Background: the clear front of a gauge filled with damping oil. It also presses the front seal.

Requirements, with heights from the outside of the case's back:
- Case: inside radius 52.54 mm at the mouth, outside 53.3 mm; its rim lies at 31.0 to 31.1 mm and shall be the positive stop.
- Seal: an O-ring, 100 x 2.5 mm, in the corner where that wall meets a floor at 20.76 mm. Squeeze it to 2 mm.
- Front ring: inside radius 53.54 mm. It pushes down at 51.5 mm radius, at height 35.64 mm. Its inner lip lies at 34.54 mm and hides everything beyond 47.5 mm radius.
- Keep clear of a 96 mm dial at 25 to 25.8 mm and a pointer shaft ending at 29.9 mm.
- Pressure from inside: 0.3 bar warm, 1 bar in a fault. It must not splinter.
- Workshop use, -20 to +60 °C; 20,000 a year.

Glass would seal well but can splinter, and it would need a separate ring to reach the O-ring. Moulded polycarbonate gives pane, stop and seal pusher in one piece.

The pane is 3 mm thick. At 1 bar it carries about 1.26 × 0.1 × 51.5² / 3² = 37 MPa, well below the yield of polycarbonate. The skirt is about 2.8 mm thick at its root, much like the pane, so that the moulding cools evenly, and it has 1 degree of draft.

The skirt's end is bevelled by 20 degrees and pushes the O-ring outwards into its corner. A brim of 53.2 mm radius lands on the case's rim, so the rim sets the squeeze, not the closing force. A ridge 1.1 mm high meets the front ring at 51.5 mm radius, close above the skirt.

The skirt's inner face lies outside the visible circle. The gate is on a small flat of the brim, where the front ring covers its mark.

The model, in CadQuery:

```python
"""Window; z = 0 is the pane's front face, 34.54 above the outside of the case's back. The bezel's crown bears on the ridge until the brim seats on the case's rim; the skirt's bevel then squeezes the O-ring into its corner."""

from math import cos, radians, tan
import cadquery as cq

BEZEL_R, BEZEL_T, SIGHT_R = 54, 0.46, 47.5
LIP_Z, LIP_W, DISH, CROWN_R = 35, 0.8, 22, 2.5
CASE_T = 0.76
FLANGE_Z = 20
MOUTH_Z = 31
RING_BORE, RING_CORD, RING_SQUEEZED = 100, 2.5, 2
WINDOW_R, WINDOW_T, SKIRT_T, SKIRT_BEVEL, WINDOW_DRAFT = 52.25, 3, 2.8, 20, 1
BRIM_R, RIM_TRIM, RIDGE_W = 53.2, 0.1, 2.2  # the case's rim is trimmed up to 0.1 high
GATE_X, GATE_FLAT_W = 53, 12  # a flat on the brim leaves room for the gate's vestige
WINDOW_Z = LIP_Z - BEZEL_T
RING_R, RING_Z = (RING_BORE + RING_CORD) / 2, FLANGE_Z + CASE_T + RING_SQUEEZED / 2
SKIRT_H = WINDOW_Z - RING_Z - RING_SQUEEZED / 2 / cos(radians(SKIRT_BEVEL))


def rounded(*corners):
    """A sketch of a polygon of corners (x, y) or (x, y, radius)."""
    points = [c[:2] for c in corners]
    sketch = cq.Sketch().polygon(points + points[:1])
    for x, y, radius in (c for c in corners if len(c) == 3):
        sketch = sketch.reset().vertices(cq.selectors.NearestToPointSelector((x, y, 0))).fillet(radius)
    return sketch.reset()


def bezel_crown():
    """The inner corner of the dished front and the skirt: its radius, height and rounding."""
    slope, inside = tan(radians(DISH)), BEZEL_R - BEZEL_T
    inner_bend = SIGHT_R + LIP_W + BEZEL_T * tan(radians(DISH / 2))
    return inside, WINDOW_Z + (inside - inner_bend) * slope, CROWN_R - BEZEL_T


draft, inside, seat = tan(radians(WINDOW_DRAFT)), WINDOW_R - SKIRT_T, MOUTH_Z + RIM_TRIM - WINDOW_Z
bevel = [(r, (r - RING_R) * tan(radians(SKIRT_BEVEL)) - SKIRT_H) for r in (inside + SKIRT_H * draft, WINDOW_R - SKIRT_H * draft)]
brim = [(WINDOW_R + seat * draft, seat, 0.35), (BRIM_R + seat * draft, seat), (BRIM_R, 0)]
skirt_r, corner_z, hollow_r = bezel_crown()
crest_r, crest_h = skirt_r - hollow_r, corner_z - hollow_r / tan(radians(45 - DISH / 2)) + hollow_r - WINDOW_Z
ridge = [(crest_r + side * RIDGE_W, z, 0.6) for side, z in ((0.5, 0), (0.25, crest_h), (-0.25, crest_h), (-0.5, 0))]

profile = rounded((0, 0), (0, -WINDOW_T), (inside, -WINDOW_T, 1), *bevel, *brim, *ridge)
gate_flat = (
    cq.Workplane("XY")
    .box(1, GATE_FLAT_W, 2 * SKIRT_H, centered=(False, True, True))
    .rotate((0, 0, 0), (0, 1, 0), WINDOW_DRAFT)
    .translate((GATE_X, 0, 0))
)
window = (
    cq.Workplane("XZ")
    .placeSketch(profile)
    .revolve(360, (0, 0, 0), (0, 1, 0))
    .cut(gate_flat)
)

result = window
```
